We need a bracket that ties a rover's thin plastic shell to the sheet-metal tub under it, 40 a year. Measure heights from the tub floor's upper face and depths inward from the shell's lower outer edge.

The shell's inner face leans in by 3°: it lies 3.3 mm deep at 30.5 mm height and 4.2 mm deep at 48.5 mm. The tub's wall stands between, its inner face 6.5 mm deep and its rim 28.5 mm high, with a 1.5 mm inside bend at the floor. An M3 screw comes up through the floor at 13.5 mm depth. A chassis plate begins at 20 mm depth.

The shell is bonded on once and must afterwards come off by the screws. When the rover is lifted by its shell, one bracket may carry 61 N upward. Dry, dusty, 5 to 35 °C.

The part has to reach over the tub's rim, so it is a hook: a 10 mm deep stem on the floor and a head that leans out to the shell. The head's underside is 30.5 mm up, 2 mm clear of the rim. The stem starts 8.5 mm deep, clear of the floor's bend, and ends at 18.5 mm, short of the chassis plate.

The bonding face leans 3° with the shell and is 18 mm high by 12 mm wide. 61 N over 216 mm² is 0.28 MPa in the glue.

Forty a year do not pay for a mould, so it is printed in ABS. It is printed on its side, so the layers run along the hook and the pull does not part them. The pull sits 9.7 mm off the screw: 61 × 9.7 / 197 = 3 MPa of bending in the stem, plus 0.6 MPa of tension.

A 4 mm hole, 8 mm deep, takes a melted-in M3 insert, since the screw will be undone often.

The part in CadQuery (millimetres):

```python
"""Shell lug. It reaches from the shell's wall over the tub's rim down to the floor; y points inward from the shell's edge."""

from math import radians, tan
import cadquery as cq

BELLY_Z = 132
SKIRT_Z = 149
SHELL_T = 2.5
DRAFT = 3  # the walls lean in to leave the forming tool
SHEET_T = 1.5
TUB_H = 30
LUG_W = 12
LUG_SCREW = 13.5
FRAME_Z = BELLY_Z + SHEET_T


def lean(z):
    return (z - SKIRT_Z) * tan(radians(DRAFT))


low, high = BELLY_Z + TUB_H + 2, BELLY_Z + TUB_H + 20
near, far = LUG_SCREW - 5, LUG_SCREW + 5
lug = (
    cq.Workplane("YZ")
    .polyline([
        (near, 0),
        (far, 0),
        (far, low + 6 - FRAME_Z),
        (near - 2, high - FRAME_Z),
        (SHELL_T + lean(high), high - FRAME_Z),
        (SHELL_T + lean(low), low - FRAME_Z),
        (near, low - FRAME_Z),
    ])
    .close()
    .extrude(LUG_W / 2, both=True)
    .edges(cq.selectors.NearestToPointSelector((0, near, low - FRAME_Z)))
    .fillet(2)
    .faces("<Z")
    .workplane(origin=(0, LUG_SCREW, 0))
    .hole(4, 8)
)

result = lug
```
